This piece ties together a slider that pushes a mast upright through a link. Datum: the slider's centre line, midway along its bearings.

- Two ball bushes lie under it, centred 80 mm either side, each 54 mm wide and 96 mm long. Their top faces are flush, 21 mm above the drive screw's axis, with M6 threads 12 mm deep at 40 mm across by 70 mm along.
- A nut bracket, 56 mm wide and 12 mm thick, hangs from the underside at the middle.
- Two link lugs, 8 mm thick, stand on top with outer faces 130 mm either side. Their feet run from 45 mm behind the datum to 15 mm ahead.
- The load can lean to one side: one lug then brings up to 1.4 kN down and 1.6 kN rearward. Both act at the link's middle, 150 mm out, on a pin 30 mm behind the datum and 49 mm above the bushes' top faces.
- One per machine, 100 machines a year.

Everything meets on two parallel planes, so a flat plate does it: 8 mm S235, laser-cut, with the bracket and lugs welded on.

The plate is 96 mm long, the same as the bushes, and this also covers the lugs' feet. Its width is 264 mm, which leaves 2 mm outside each lug for the weld.

Eight 6.6 mm holes match the bushes' threads. The M6 screws go in from above. With an M6 x 16, 8 mm reaches into the 12 mm thread, so it can't bottom.

The lugs stand about 19 mm outside the bushes' edges, and the link's middle 43 mm outside. The worst downward load bends the plate at the bush's edge with 60 N m over 96 x 8 mm, about 59 MPa. The pin stands 45 mm above the plate's middle and 30 mm behind the datum, so the two loads also twist the plate there with 72 + 42 = 114 N m, about 59 MPa in shear. Together that makes about 118 MPa, half of S235's yield strength of 235 MPa.

The part in CadQuery (millimetres):

```python
"""Slider plate."""

import cadquery as cq

SIDES = (-1, 1)  # near, far
THICK = 8
CLEAR = {4: 4.5, 5: 5.5, 6: 6.6, 8: 9, 10: 11}  # ISO 273 medium
SC20L = dict(shaft=20, h=21, w=54, long=96, tall=41, wing=35, bush=32, holes=(40, 70), thread=6, deep=12, through=5.2)
TILT_GUIDE_Y = 80
LINK_Y = 150
LINK_SHOULDER = 40
LUG_Y = LINK_Y - LINK_SHOULDER / 2


def grid(dx, dy):
    return [(i * dx / 2, j * dy / 2) for i in SIDES for j in SIDES]


length = SC20L["long"]
width = 2 * LUG_Y + 4
thickness = THICK
holes = [(x, s * TILT_GUIDE_Y + y) for s in SIDES for y, x in grid(*SC20L["holes"])]
corner = 3

result = (
    cq.Workplane("XY")
    .box(length, width, thickness, centered=(True, True, False))
    .edges("|Z")
    .fillet(corner)
    .faces(">Z")
    .workplane(origin=(0, 0, thickness))
    .pushPoints(holes)
    .hole(CLEAR[6])
)
```
